- A small window in a welding arm's forearm head gives a view of the torch cable. This part shuts it in service.
- Datum: centre of the window, x toward the torch, z up. The window is 42 × 20 mm with 6 mm corners.
- M3 threads at x = ±29, z = 0, in a flat face.
- Free room: a flange stands at x = −46, and a beam passes above z = 30.
- The casting's front edge, beyond the window, leans forward by 24°.
- Close to the arc: hot spatter strikes it. The cable's way is open elsewhere, so no seal is needed.
- Number needed: 400 a year.

Spatter settles the material. Mild steel takes hot drops better than thin aluminium, and at this size it costs little: 74 × 30 × 2 mm is 35 g, only some 23 g more than aluminium.

As nothing has to be sealed, two M3 screws are enough, one at each end, in 3.4 mm holes. The plate is 30 mm high, which gives 5 mm of overlap above and below the window, and it runs from x = −36 to 31 at the bottom and 45 at the top. Its front edge leans with the casting's, so it looks like part of the head. Corners are rounded to 3 mm.

A laser cuts this outline as readily as a rectangle. Powder coat protects the steel.

The model, in CadQuery:

```python
"""Window cover, drawn where it stands in the forearm.

The window's centre, the brief's datum, is at x = 727, z = 13; the casting's flat face is at y = -69.5, and the plate's outside looks toward -y.
"""

import cadquery as cq

WINDOW_COVER, WINDOW_FACE, WINDOW_COVER_THICK = [(691, -2), (758, -2), (772, 28), (691, 28)], -69.5, 2
CORNER_RADIUS = 3
WINDOW_SCREWS = [(698, 13), (756, 13)]
SCREW_CLEARANCE = 3.4  # M3

result = (
    cq.Workplane("XZ", origin=(0, WINDOW_FACE, 0))
    .polyline(WINDOW_COVER)
    .close()
    .extrude(WINDOW_COVER_THICK)
    .edges("|Y")
    .fillet(CORNER_RADIUS)
    .faces("<Y")
    .workplane(origin=(0, 0, 0))
    .pushPoints(WINDOW_SCREWS)
    .hole(SCREW_CLEARANCE)
)
```
